Two air pistons open a gas valve by lifting 0.5 mm in this cylinder. Heights (mm) rise from its seat: the end face of the valve's M16 x 1 neck.

- Neck: last 2 mm plain, 14.5 mm across, with a leak hole at -1.3. Leaks must get outside. Shoulder at -8.7.
- Rod seal: 5.2 bore, 1.0 to 2.9.
- Lower piston: 4.3 to 8.1 when down; 23.7 bore, 5.5 to 7.5.
- Loose disc: 25.2 bore, underside at 9.6, pressed down with 400 N.
- Upper piston: 25.2 bore, 14.3 to 18.1 when down.
- Air at 8.3 bar enters under each piston; spaces above must breathe.
- Pistons and disc load from above; their free O-rings measure 24.1 (lower) and 25.6 mm.
- Cap: M26.5 x 0.75, 8.5 long, seated at 36, pulling up to 890 N.
- Tightened by spanner; within a 32 mm circle; at most 25 g; -10 to 65 °C; 5,000 a year.

The pistons share one rod line, so the three seal bores must share an axis. I turn them and the cap thread in one chucking, from 6061-T6 bar. The part holds 7.0 cm³: 19 g, where steel would weigh 55 g.

A step 0.5 mm wide, at 9.6 mm, carries the disc.

Each space above a piston has a 0.8 mm vent. At the vents the bore widens to 24.2 and 25.75 mm, just more than the free O-rings, so they pass the holes before a taper squeezes them.

The barrel is 28.4 mm across. Its thinnest wall, 0.85 mm, is at the cap thread's relief: 890 N / 74 mm² = 12 MPa.

The 16.2 mm relief behind the neck thread leaves a ring gap, so leaking gas reaches the 1.5 mm hole wherever the thread stops.

The lower end clears the shoulder by 1.3 mm, so only the neck's end face seats. Two flats, 20 mm apart, take the spanner.

CAD program (OpenSCAD, mm):

```openscad
// Housing. z = 0 is its lower end; the seat, from which the brief's heights rise, is at z = 7.4.

$fn = 192;

BREAK = 0.3;  // chamfer on plain edges
RELIEF = 2;
RELIEF_OVER = 0.2;
NECK_THREAD = 16;  // M16 x 1
BARREL_D = 28.4;
HOUSING_H = 43.4;
NECK_D = 22.2;
NECK_AF = 20;
NECK_H = 9.1;
VENT_D = 0.8;
VENT_ZS = [16.3, 30.6];
LEAK_D = 1.5;
LEAK_Z = 6.3;
SOCKET_H = 7.4;
FLOOR_Z = 10.8;
STEP_Z = 17;
BORE_TOP = 29.5;
// two stages, 876 mm2: 362 N at 60 psig
LOWER_BORE = 23.7;
UPPER_BORE = 25.2;
STEM_BORE = 5.2;
// the O-rings pass the vents before they are squeezed
LEAD_IN = 0.8;
LOWER_MOUTH = 24.2;
MOUTH_Z = 15.7;
// M26.5 x 0.75
CAP_THREAD = 26.5;
CAP_PITCH = 0.75;
CAP_THREAD_L = 8.5;
SEAM = 0.1;
CAP_CORE = CAP_THREAD - CAP_PITCH;

socket_d = NECK_THREAD + RELIEF_OVER;
cap_relief_d = CAP_THREAD + RELIEF_OVER;
thread_z = HOUSING_H - CAP_THREAD_L;
eps = 0.01;

// A turned piece, from the (diameter, height) corners of its half section.
module turned(corners) {
    rotate_extrude()
        polygon([for (c = corners) [c[0] / 2, c[1]]]);
}

module neck() {
    intersection() {
        turned([[0, 0], [NECK_D - 2 * BREAK, 0], [NECK_D, BREAK],
                [NECK_D, NECK_H + 1], [0, NECK_H + 1]]);
        // spanner flats
        translate([-BARREL_D / 2, -NECK_AF / 2, -1])
            cube([BARREL_D, NECK_AF, NECK_H + 3]);
    }
}

module barrel() {
    turned([[0, NECK_H], [BARREL_D - 2 * BREAK, NECK_H], [BARREL_D, NECK_H + BREAK],
            [BARREL_D, HOUSING_H - SEAM], [BARREL_D - 2 * SEAM, HOUSING_H], [0, HOUSING_H]]);
}

// socket for the valve's neck, and the stepped cylinder
module bore() {
    turned([[0, -eps], [NECK_THREAD + 2 * (BREAK + eps), -eps], [NECK_THREAD, BREAK],
            [NECK_THREAD, SOCKET_H - RELIEF], [socket_d, SOCKET_H - RELIEF],
            [socket_d, SOCKET_H], [STEM_BORE, SOCKET_H],
            [STEM_BORE, FLOOR_Z - BREAK], [STEM_BORE + 2 * BREAK, FLOOR_Z],
            [LOWER_BORE, FLOOR_Z], [LOWER_BORE, MOUTH_Z - LEAD_IN], [LOWER_MOUTH, MOUTH_Z],
            [LOWER_MOUTH, STEP_Z], [UPPER_BORE, STEP_Z], [UPPER_BORE, BORE_TOP - LEAD_IN],
            [CAP_CORE, BORE_TOP], [CAP_CORE, thread_z - RELIEF], [cap_relief_d, thread_z - RELIEF],
            [cap_relief_d, thread_z], [CAP_THREAD, thread_z],
            [CAP_THREAD, HOUSING_H + eps], [0, HOUSING_H + eps]]);
}

module side_hole(d, z) {
    translate([0, 0, z])
        rotate([0, 90, 0])
            cylinder(d = d, h = BARREL_D);
}

difference() {
    union() {
        neck();
        barrel();
    }
    bore();
    // vents over the pistons, and the leak detection hole
    for (z = VENT_ZS)
        side_hole(VENT_D, z);
    side_hole(LEAK_D, LEAK_Z);
}
```
